- The pin on which a mower's axle hangs and rocks, 4 degrees each way.
- Datum: midway between the axle's two lugs, along the pin.
- Lugs: plain plastic bushes of 12 mm bore, from 16 to 25 mm on either side.
- Chassis: reamed plastic seats of 12 mm bore, from −65 to −25 and from 25 to 37. The outer faces to stop against are at −66 and 37.
- When a wheel hits a kerb, the lugs push with 1.9 kN each, in opposite directions.
- Fitted and removed from one end, in the field, by hand.
- Mud and hose water, no grease.
- 6,000 a year.

Mud and water without grease call for a stainless pin in the plastic bushes. It is 303 bar, which turns easily, ground centreless to 11.94 mm so that it slides in by hand and still rocks without slop.

The kerb load bends it between lug and seat. Taken at their middles, the seats bear 1.9 × 41/76 = 1.03 kN each. The longer gap, 24.5 mm, gives 1,030 × 24.5/167 mm³ = 151 MPa, under the 240 or so at which 303 yields. A solid 12 mm pin is enough.

A head would need thicker bar, so there is none. A groove for a 9 mm E-clip lies 3 mm from each end. Between the grooves there are 103.4 mm for 103 mm of chassis, so the clips go on without force. The ends are chamfered by 1 mm to find the second seat. Total length is 111.7 mm, and both ends are alike, so it can't be fitted the wrong way round.

CAD program (FreeCAD, mm):

```python
"""Pivot pin, along z from its end outside the chassis's face at -66. The brief's datum lies at z = 70.35."""

import FreeCAD as App
import Part
from FreeCAD import Vector

WHEELBASE = 344
KEEL_CORNERS = [(21, -238), (21, -226), (48, -185), (65, -106)]  # one side
PIVOT_D = 12
PIN_END, PIN_GROOVE, PIN_PLAY = 3, (9, 1.15), 0.06  # DIN 6799, 9 mm
NOSE = KEEL_CORNERS[0][1] + WHEELBASE / 2
REAR_SEAT_END = 37

PIN_L = REAR_SEAT_END - NOSE + 0.4 + 2 * (PIN_END + PIN_GROOVE[1])
PIN_GROOVES = (PIN_END, PIN_L - PIN_END - PIN_GROOVE[1])

pin = Part.makeCylinder((PIVOT_D - PIN_PLAY) / 2, PIN_L)
pin = pin.makeChamfer(1, [e for e in pin.Edges if isinstance(e.Curve, Part.Circle)])
for z in PIN_GROOVES:
    base = Vector(0, 0, z)
    ring = Part.makeCylinder(PIVOT_D / 2, PIN_GROOVE[1], base)
    ring = ring.cut(Part.makeCylinder(PIN_GROOVE[0] / 2, PIN_GROOVE[1], base))
    pin = pin.cut(ring)

result = pin
Part.show(result)
```
